- The painter needs to see where the paint knob of his spray gun stands shut, so that he can count turns from there. This part carries that mark.
- The knob's thread starts at a different angle on every gun. The mark must therefore be set after assembly, then stay put as the knob is turned.
- Datum: the knob's front edge. The knob has a plain band 16.6 mm in diameter from 0.3 to 5 mm, then a shoulder that rises to 18 mm.
- The gun's body passes 11.8 mm below the knob's axis.
- Hands in gloves, paint mist, wiping with thinner.
- 8,000 a year.

The ring has to turn under a firm twist and hold otherwise, so I use a light press fit in a plastic that gives a little. It is acetal, bored 16.54 mm for the 16.6 mm band: 0.06 mm of grip. Acetal also stands wiping with thinner, and red stock makes it visible without paint.

It is 4.5 mm long, so it fills the band up to the shoulder and stops 0.5 mm short of the knob's edge. At 18.6 mm outside it stands slightly proud of the knob, where fingers can turn it, and clears the body by 2.5 mm.

The mark is one groove cut with a 1 mm round form, 0.25 mm deep and 2.5 mm long from the front edge. Being cut in, it cannot wipe off. The fitter shuts the knob and turns the ring until the groove is on top.

The part in FreeCAD (millimetres):

```python
"""Zero ring. It is turned on the shut knob until its tick is on top.

Z runs back from the ring's front edge, which sits 0.5 mm behind the knob's front edge.
"""

import FreeCAD as App
import Part
from FreeCAD import Vector

KNOB_BAND_D = 16.6
ZERO_RING_D = 18.6
ZERO_RING_L = 4.5
ZERO_TICK_CUTTER, ZERO_TICK_ROOT, ZERO_TICK_L = 1, ZERO_RING_D - 0.5, 2.5

ring = Part.makeCylinder(ZERO_RING_D / 2, ZERO_RING_L).cut(
    Part.makeCylinder((KNOB_BAND_D - 0.06) / 2, ZERO_RING_L)
)

tick = Part.makeCylinder(
    ZERO_TICK_CUTTER / 2,
    ZERO_TICK_L,
    Vector((ZERO_TICK_ROOT + ZERO_TICK_CUTTER) / 2, 0, 0),
)

result = ring.cut(tick)
Part.show(result)
```
